A robot's turret turns 180° each way and must be caught 3° beyond. A swinging piece under the turret gives way to a fixed pin at first, then jams against it. Datum: the swing axis, with x pointing outward along the turret's radius.

- Pivot: a shoulder screw of 20 mm. Between the pocket's roof and the screw's head there are 34 mm.
- The pocket's two stop walls, of ductile iron, lie parallel to x, 78.4 mm either side, straight from x = 47 to 82. They reach 16 mm down from the roof. The pocket ends at x = 115.
- When the stop acts, the pin (45 mm across) stands at x = 78.5, 17.4 mm toward the wall in use. It overlaps the lowest 15 mm of the 34.
- Blow: about 65 kN, rarely.
- It must swing freely in oil mist. 300 a year.

The blow should run from pin to wall and miss the pivot screw. At 40° of swing, the gap between pin and wall is 38.5 mm. I give the head flanks that lean by those same 40°, so one flank lies flat on the wall while the opposite one faces the pin squarely. The outline is symmetrical and works in both directions.

The flat on the wall is 22 mm long and 15.5 mm high, so 65 kN presses with 190 MPa on average. But the flat runs from x = 57 to 79 and the pin pushes at 78.5, so the pressure gathers at the flat's outer end and will dent the iron there. Nor is the screw quite spared: the more evenly the wall bears, the more the screw takes, up to 65 × 10.5 / 68 = 10 kN sideways. That comes on top of the blow at the wall, which then bears 75 kN, or 220 MPa on average. The pressure at that end and the pin's line contact call for 42CrMo4. The body is 33.5 mm thick, which leaves 0.5 mm of end play. The bore is 20 mm, and the neck narrows to 26.6 mm behind the head.

Pin and wall bear at different heights, about 18 mm apart, so the blow also tips the pawl against roof and screw head. That is to be tested, and with it the dent in the wall and the screw's side load.

It is milled from flat bar in two set-ups, the second for thickness, and zinc-plated.

The part in CadQuery (millimetres):

```python
"""Stop pawl."""

import math
import cadquery as cq

PAWL_HEAD, PAWL_EYE, PAWL_NECK = (92, 30, 112), 20, 13  # the head's middle, half length and blunt end; half widths
PAWL_SWING = 40
PAWL_PILOT = 6
PAWL_PLAY = 0.5
PAWL_SCREW = (20, 40, 16)
PAWL_T = PAWL_SCREW[1] - PAWL_PILOT - PAWL_PLAY


def pawl_outline():
    """The flanks of its head lean by the angle of its swing."""
    (middle, half, end), slope = PAWL_HEAD, math.tan(math.radians(PAWL_SWING))
    corners = [
        (-PAWL_EYE, PAWL_EYE),
        (middle - half + PAWL_NECK / slope, PAWL_NECK),
        (middle, half * slope),
        (end, (middle + half - end) * slope),
    ]
    return corners + [(x, -y) for x, y in corners[::-1]]


result = (
    cq.Workplane("XY")
    .polyline(pawl_outline())
    .close()
    .extrude(PAWL_T)
    # eye
    .edges("|Z")
    .filter(lambda e: e.Center().x < 0)
    .fillet(PAWL_EYE - 2)
    # neck
    .edges("|Z")
    .filter(lambda e: 0 < e.Center().x < PAWL_HEAD[0] - 1)
    .fillet(12)
    # head
    .edges("|Z")
    .filter(lambda e: e.Center().x > PAWL_HEAD[0] - 1)
    .fillet(3)
    .faces(">Z")
    .workplane(origin=(0, 0, 0))
    .hole(PAWL_SCREW[0])
)
```
